This part closes the back of a robot's elbow, where a motor and the cable plugs sit. Fitters remove it to reach the plugs. It must keep out dust and weld spatter and take the knocks of a workshop.

The housing ends in a flat ring, 149 mm outside and 137 inside, with four M4 threads at 90° on a 138 mm circle. The threads stand in bosses of 10.5 mm diameter, flush with the ring, which reach in to 64 mm radius. Behind that face, the motor stands out 5 mm and a cable support 18 mm. The wire loops reach 51 mm back, within 40 mm of the axis. Some leads cross the face about 60 mm from the axis. When the elbow folds back, the part swings past the lower arm, whose flank lies 86 mm from the axis, so the outside must stay within that. The part rides on the moving arm, so mass counts. One for each robot, 400 a year.

A deep, round cover that takes knocks and weighs little suits a casting. It is sand-cast in A356, with a milled joint face and paint.

Inside it is 64 mm deep, 13 mm more than the wire loops need. The mouth opens to 64 mm radius, so leads that cross at 60 mm aren't pinched. Further back the shell narrows from 73.5 to 55 mm radius, which saves metal and gives generous draft. At its widest, 74.4 mm radius at the joint, it clears the lower arm by over 11 mm. The end wall is 4 mm thick and the sides about 5.

The rim is thicker, because the screws pass through it on a 69 mm radius. Their heads sit 8 mm above the joint in pockets of 12 mm diameter, open to the back, so a straight key reaches them. About 3 mm of metal stays between each pocket and the inside. The flat joint is bedded on liquid gasket.

The model, in build123d:

```python
"""Rear cap."""

import functools
import math
from typing import NamedTuple
from build123d import *

class Screws(NamedTuple):
    """Like screws across one joint face, which lies at `at` along the plane's normal; the heads are on the side `way`."""
    plane: Plane
    at: float
    way: int
    spots: list
    size: int
    length: float
    grip: float
    through: float = 0  # thickness of the tapped wall, where the hole goes through it
    kind: str = "ISO4762"
    passage: float = 0  # depth of a drilled way that goes on under the thread

    @property
    def pitch(self):
        return (FINE_PITCH if self.kind in FINE_KINDS else PITCH)[self.size]

    @property
    def thread(self):
        return self.through or self.length - self.grip + 2 * self.pitch

    @property
    def drilled(self):
        return self.through or self.passage or self.thread + 2 * self.pitch

    def on(self, place):
        """The same screws, seen from a piece that stands at this place."""
        return self._replace(plane=Plane(place.inverse() * self.plane.location))


class Flat(NamedTuple):
    """A milled face that looks toward `way`: a circle of diameter `size`, or a rectangle (length, width, corner radius)."""
    plane: Plane
    at: float
    way: int
    size: object
    spots: list = [(0, 0)]
    high: float = 6


def polar(radius, angle):
    return radius * math.cos(math.radians(angle)), radius * math.sin(math.radians(angle))


def circle_of(count, diameter, first=0, about=(0, 0)):
    return [(about[0] + u, about[1] + v) for u, v in (polar(diameter / 2, first + 360 * k / count) for k in range(count))]


def box_of(u0, u1, v0, v1, radius=0):
    return [(u0, v0, radius), (u1, v0, radius), (u1, v1, radius), (u0, v1, radius)]


def centred(size, about=(0, 0), radius=0):
    return box_of(about[0] - size[0] / 2, about[0] + size[0] / 2, about[1] - size[1] / 2, about[1] + size[1] / 2, radius)


def seated(plane, at, way=1, turn=0, spot=(0, 0)):
    """The place of a round piece whose z runs toward `way` along the plane's normal."""
    return plane.location * Pos(*spot, at) * Rot(0, 0, turn) * Rot(0 if way > 0 else 180, 0, 0)


PITCH = {3: 0.5, 4: 0.7, 5: 0.8, 6: 1, 8: 1.25, 10: 1.5, 12: 1.75, 16: 2}
FINE_KINDS, FINE_PITCH = ("DIN906", "gland"), {8: 1, 12: 1.5, 25: 1.5}  # taper plugs, and cable glands to EN 60423
CLEARANCE = {3: 3.4, 4: 4.5, 5: 5.5, 6: 6.6, 8: 9, 10: 11, 12: 13.5, 16: 18}
TOP = Plane.XY
END = Plane.YZ
BARREL_BACK = -92
BARREL_DROP = -10
CAP_AXIS = END.shift_origin((0, 0, BARREL_DROP))
CAP_SCREWS = Screws(CAP_AXIS, BARREL_BACK, -1, circle_of(4, 138), 4, 16, 8)
CAP_SKIN = [(0, -2), (74.5, -2), (73.5, 12, 30), (55, 68, 10), (0, 68)]
CAP_ROOM = [(0, -3), (65, -3), (62, 8, 20), (61, 34, 20), (51, 64, 7), (0, 64)]  # its mouth flares over the leads that cross the joint face
CAP_POCKETS = Flat(TOP, CAP_SCREWS.grip, 1, 12, circle_of(4, 142), 60)
AT_CAP = seated(CAP_AXIS, BARREL_BACK, -1)
CUT = Mode.SUBTRACT


def corners(points):
    """Each corner as one point, or as start, middle and end of the arc that rounds it."""
    turns = []
    for before, corner, after in zip(points[-1:] + points, points, points[1:] + points):
        at, radius = Vector(*corner[:2]), sum(corner[2:])
        a, b = ((Vector(*p[:2]) - at).normalized() for p in (before, after))
        half = math.radians(a.get_angle(b)) / 2
        turns.append([at + a * radius / math.tan(half), at + (a + b).normalized() * (radius / math.sin(half) - radius), at + b * radius / math.tan(half)] if radius else [at])
    return turns


def outline(plane, points):
    """A sketch through corners (u, v); a third number rounds that corner."""
    turns = corners(points)
    with BuildSketch(plane) as sketch:
        with BuildLine():
            for before, turn in zip(turns[-1:] + turns, turns):
                if (turn[0] - before[-1]).length > 1e-6:
                    Line(before[-1], turn[0])
                if len(turn) == 3:
                    ThreePointArc(*turn)
        make_face()
    return sketch.sketch


def slab(plane, points, start, end, mode=Mode.ADD):
    extrude(outline(plane.offset(start), points), end - start, dir=plane.z_dir, mode=mode)


def ring(plane, profile, mode=Mode.ADD, spot=(0, 0)):
    """Revolves (radius, level) corners about the plane's normal."""
    centre = plane.from_local_coords(spot)
    revolve(outline(Plane(centre, plane.x_dir, -plane.y_dir), profile), Axis(centre, plane.z_dir), mode=mode)


def pins(plane, spots, diameter, start, end, mode=Mode.ADD):
    with BuildSketch(plane.offset(start)) as sketch:
        with Locations(*spots):
            Circle(diameter / 2)
    extrude(sketch.sketch, end - start, dir=plane.z_dir, mode=mode)


def milled(*flats):
    for flat in flats:
        if isinstance(flat.size, tuple):
            for spot in flat.spots:
                slab(flat.plane, centred(flat.size, spot, flat.size[2]), flat.at, flat.at + flat.way * flat.high, CUT)
        else:
            pins(flat.plane, flat.spots, flat.size, flat.at, flat.at + flat.way * flat.high, CUT)


def cleared(*sets):
    for s in sets:
        pins(s.plane, s.spots, CLEARANCE[s.size], s.at, s.at + s.way * s.grip, CUT)


@functools.cache
def rear_cap_casting():
    with BuildPart() as casting:
        ring(TOP, CAP_SKIN)
        ring(TOP, CAP_ROOM, CUT)
    return casting.part


with BuildPart() as cap:
    add(rear_cap_casting())
    milled(Flat(TOP, 0, -1, 170), CAP_POCKETS)
    cleared(CAP_SCREWS.on(AT_CAP))

result = cap.part
```
